Behind a child's heel, two aluminium bands slide over each other to set the width of a foot tray. Each is 28 mm high and 2 mm thick, and both are flat there. They overlap by 36 mm, or by 28 to 44 mm over the range of widths. We need the piece that holds them together at any setting.

A carer tightens it by hand from behind, with our usual knob: 14 mm across, on an M4 stud 8 mm long. It only has to keep the width; the child's weight doesn't go through it. The shoe is in front, so no more than 4 mm may stand forward of the inner band, with no sharp edges. It gets knocked against furniture and sees wet floors. Plan for 400 a year.

A sleeve round both bands guides them and takes the knob's push in itself, so the bands need no slots or holes. Rectangular tube already has that shape. I saw 20 mm lengths from 35 × 12 × 2 mm tube in 6063-T6, shorter than the smallest overlap of 28 mm.

The inside is 31 × 8 mm. The bands have 3 mm to spare in height. In depth they take 4 mm and the press nut's body 2 mm, which leaves 2 mm to slide when the knob is loose. Tightened, the stud presses both bands against the front wall, and only that 2 mm wall stands toward the shoe.

The one machined feature is a 5.4 mm hole in the middle of the back wall, for an M4 press nut; 2 mm of aluminium alone would give the thread too little hold. Tumbling rounds the sawn edges, and anodising protects it from wet floors.

CAD program (OpenSCAD, mm):

```openscad
// Heel clamp. A sleeve round both heel bands; the knob, in a press nut in its back, squeezes them against its front.

$fn = 96;

CLINCH_HOLE = 5.4;  // for self-clinching nut M4

// tube
high = 35;
deep = 12;
wall = 2;
long = 20;

eps = 0.5;

difference() {
    cube([deep, long, high], center = true);
    cube([deep - 2 * wall, long + 2 * eps, high - 2 * wall], center = true);
    translate([-deep / 2, 0, 0])
        rotate([0, 90, 0])
            cylinder(d = CLINCH_HOLE, h = 2 * wall + 1, center = true);
}
```
